A window regulator's 600 mm rail is screwed to the door at both ends and needs a third hold near its middle. Please design that link.

Datum is the door's M6 screw. The rail runs vertically beside it, and its back is a face 21 mm wide, from 36 to 57 mm to the right, with corners rounded at 3 mm. The door's boss is flush with the link's face over the rail. The screw enters a square M6 weld nut on the rail's side of the link, which needs a 7 mm hole.

If the end screws work loose, the link may have to hold the motor's full stall pull, 380 N along the rail. Allow 30 N square to the door as well. It lives in a wet door. Quantity: 30,000 a year.

Boss and rail call for no change of level, so a flat strap is enough, 64 × 19 mm. It laps the rail's back by 20 mm, which leaves room for spot welds.

The spot welds lie along the middle of the lap, 46 mm from the screw, and the strap bends as far as there. Along the rail, 380 × 46 = 17.5 N m bends the strap on edge at 153 MPa. Square to the door, 30 × 46 = 1.4 N m adds 121 MPa in 1.9 mm sheet. Soft sheet may yield below the sum of 274 MPa, so I use S355.

The 7 mm hole keeps 6 mm of metal on each side. The corners are rounded, 3 mm at the screw's end and 1 mm at the rail. A compound die cuts outline and hole in one stroke, with the straps side by side across the strip. Zinc protects the steel.

CAD program (CadQuery, mm):

```python
"""Middle bracket."""

import cadquery as cq

SHEET = 1.9  # thickness of the strap
NUT_HOLE = 7
STRAP_L = 64
STRAP_W = 19
STRAP_R = 3
STRAP_HOLE = 8

strap = (
    cq.Workplane("XY")
    .moveTo(STRAP_L / 2 - STRAP_HOLE, 0)
    .rect(STRAP_L, STRAP_W)
    .extrude(SHEET)
    .edges("|Z and <X")
    .fillet(STRAP_R)
    .edges("|Z and >X")
    .fillet(1)
    .faces(">Z")
    .workplane(origin=(0, 0, 0))
    .hole(NUT_HOLE)
)

result = strap
```
